At this joint three things meet: a leg, a cross rod and a shelf. Datum is the crossing of the leg's and the rod's axes.

The leg is a carbon tube, 28 mm outside, leaning 22.5 degrees inboard as it rises; it runs through undrilled and is slid in last. The rod is level and runs inboard. It is a carbon tube, 28 mm outside and 25 inside, and starts 29.7 mm from the datum. A level 4.2 mm hole for a pin crosses both its walls 16 mm from that end. The shelf's underside is 43 mm above the datum. Its arm is 28 mm wide, with two 4.5 mm holes 48 mm inboard, 7 mm to each side.

In a 3 g landing the joint carries 515 N down and the rod pulls with 950 N. Screws that squeeze a tube get 2 N m. Outdoor use. Make 240 a year.

One milled 6061 piece does all three jobs, so the angle between leg and rod is cut, not set at assembly. It is machined first along the leg, then tilted 22.5 degrees for the level features.

The leg can't be drilled, so a split ring, 35 mm outside, pinches it. Two M4 screws at 2 N m pull about 2.5 kN each; at a friction of 0.15 that holds at least 1.5 kN.

The rod fits over a 24.7 mm spigot, 28 mm long, and is bonded. A 4 mm pin backs the bond: 950 / (2 x 12.6) = 38 MPa in shear. A lug 9 mm thick reaches 56 mm inboard under the shelf and has two M4 threads. The whole top is cut level with the lug, so the shelf lies flat.

CAD program (build123d, mm):

```python
"""Rack node. Pinches a leg, plugs into a cross rod and carries an arm of the shelf. Along the leg, from the rod's axis."""

import math
from build123d import *

TUBE_PLAY = 0.15
PLUG_PLAY = 0.3
DOWEL_PRESS = 0.02
LEAD_IN = 0.5
SLIT = 1.5
SPOT_FACE_D = 7.5
CLEAR = {3: 3.4, 4: 4.5, 5: 5.5, 6: 6.6}
BLEND = 8.5
SPLAY = 22.5
SKID_X = 661
LEG_D = 28
LEG_WALL = 2
ROD_WALL = 1.5
SKID_SLEEVE_D = 35
CROSS_PIN_D = 4
SKID_Z = SKID_SLEEVE_D / 2
SIN, COS = math.sin(math.radians(SPLAY)), math.cos(math.radians(SPLAY))
ROD_Z = 798
ROD_L = 616
SHELF_RISE = 43
ROD_V = (ROD_Z - SKID_Z) / COS
ROD_END_X = SKID_X - ROD_V * SIN
NODE_D, NODE_ENDS, NODE_SPIGOT_L, NODE_LUG, NODE_LUG_T = 35, (-6, 62), 28, 56, 9
NODE_EARS, NODE_SCREW_U, NODE_SCREW_VS, NODE_SHELF_SCREW, ROD_PIN_IN = (14, 27), 21.5, (3, 26), (48, 7), 16
NODE_SHOULDER = ROD_END_X - ROD_L / 2


def blend(sketch, radius, *points):
    """Rounds the corners of a sketch that lie nearest to the points."""
    fillet([sketch.vertices().sort_by_distance((*p, 0))[0] for p in points], radius)


def outline(*corners):
    """A polygon; a corner (x, y, r) is rounded."""
    with BuildSketch() as sketch:
        Polygon(*[c[:2] for c in corners], align=None)
        for c in corners:
            if len(c) > 2:
                blend(sketch, c[2], c[:2])
    return sketch.sketch


def span(x0, x1, y0, y1):
    return outline((x0, y0), (x1, y0), (x1, y1), (x0, y1))


def turned(*corners):
    """A half section (r, z) revolved about z."""
    with BuildPart() as part:
        with BuildSketch(Plane.XZ):
            add(outline(*corners))
        revolve(axis=Axis.Z)
    return part.part


def seat(d, depth, far=False):
    """A bore down from z = 0 with a lead-in; far: at its other end too."""
    r = d / 2
    end = [(r + LEAD_IN, -depth), (r, LEAD_IN - depth)] if far else [(r, -depth)]
    return turned((0, 0), (0, -depth), *end, (r, -LEAD_IN), (r + LEAD_IN, 0))


def facing(point, way):
    """The place at a point whose z axis runs that way."""
    return Plane(point, z_dir=way).location


LEG_PLUG_D, ROD_PLUG_D = (LEG_D - 2 * wall - PLUG_PLAY for wall in (LEG_WALL, ROD_WALL))
UPRIGHT = Rot(0, SPLAY, 0)  # level and plumb, as a piece on a leg sees them


def spigot(d, length):
    """A plug for a tube, up from z = 0."""
    r = d / 2
    return turned((0, 0), (r, 0), (r, length - LEAD_IN), (r - LEAD_IN, length), (0, length))


r, half, (ear_w, ear_reach), (low, high) = NODE_D / 2, LEG_D / 2, NODE_EARS, NODE_ENDS
under = SHELF_RISE - NODE_LUG_T
with BuildPart() as part:
    with BuildSketch(Plane.XY.offset(low)) as ring:
        Circle(r)
        add(span(-2 * NODE_D, 0, -half, half))
        add(outline((0, -ear_w / 2), (ear_reach, -ear_w / 2, 2), (ear_reach, ear_w / 2, 2), (0, ear_w / 2)))
        blend(ring, BLEND, (-half + 3, -half), (-half + 3, half))
        blend(ring, BLEND, (r - 1, -ear_w / 2), (r - 1, ear_w / 2))
    extrude(amount=high - low)
    with BuildSketch(Plane(UPRIGHT * Plane.XZ.location)):
        add(outline(
            (0, -half), (-NODE_SHOULDER, -half), (-NODE_SHOULDER, (NODE_SHOULDER * COS - r) / SIN, 4.1), (-(r + under * SIN) / COS, under, 4.1), (-NODE_LUG, under, 1),
            (-NODE_LUG, SHELF_RISE, 1), (NODE_D, SHELF_RISE), (NODE_D, 3 * NODE_D), (-4 * NODE_D, 3 * NODE_D), (-4 * NODE_D, -2 * NODE_D), (0, -2 * NODE_D)))
    extrude(amount=NODE_D, both=True, mode=Mode.SUBTRACT)
    with Locations(UPRIGHT * facing((-NODE_SHOULDER, 0, 0), (-1, 0, 0))):
        add(spigot(ROD_PLUG_D, NODE_SPIGOT_L))
    with Locations(facing((0, 0, low), (0, 0, -1))):
        add(seat(LEG_D + TUBE_PLAY, high - low), mode=Mode.SUBTRACT)
    with Locations(UPRIGHT * facing((-NODE_SHOULDER - ROD_PIN_IN, 0, 0), (0, 1, 0))):
        Hole((CROSS_PIN_D - DOWEL_PRESS) / 2)
    with Locations(*[UPRIGHT * Pos(-NODE_SHELF_SCREW[0], s * NODE_SHELF_SCREW[1], SHELF_RISE) for s in (-1, 1)]):
        Hole(4 / 2, NODE_LUG_T)
    with Locations(*[facing((NODE_SCREW_U, 0, v), (0, -1, 0)) for v in NODE_SCREW_VS]):
        Hole(4 / 2)
        Cylinder(CLEAR[4] / 2, NODE_D, align=(Align.CENTER, Align.CENTER, Align.MIN), mode=Mode.SUBTRACT)
        with Locations((0, 0, ear_w / 2)):
            Cylinder(SPOT_FACE_D / 2, NODE_D, align=(Align.CENTER, Align.CENTER, Align.MIN), mode=Mode.SUBTRACT)
    with Locations((r, 0, 0)):
        Box(NODE_D, SLIT, 4 * NODE_D, mode=Mode.SUBTRACT)

result = part.part
```
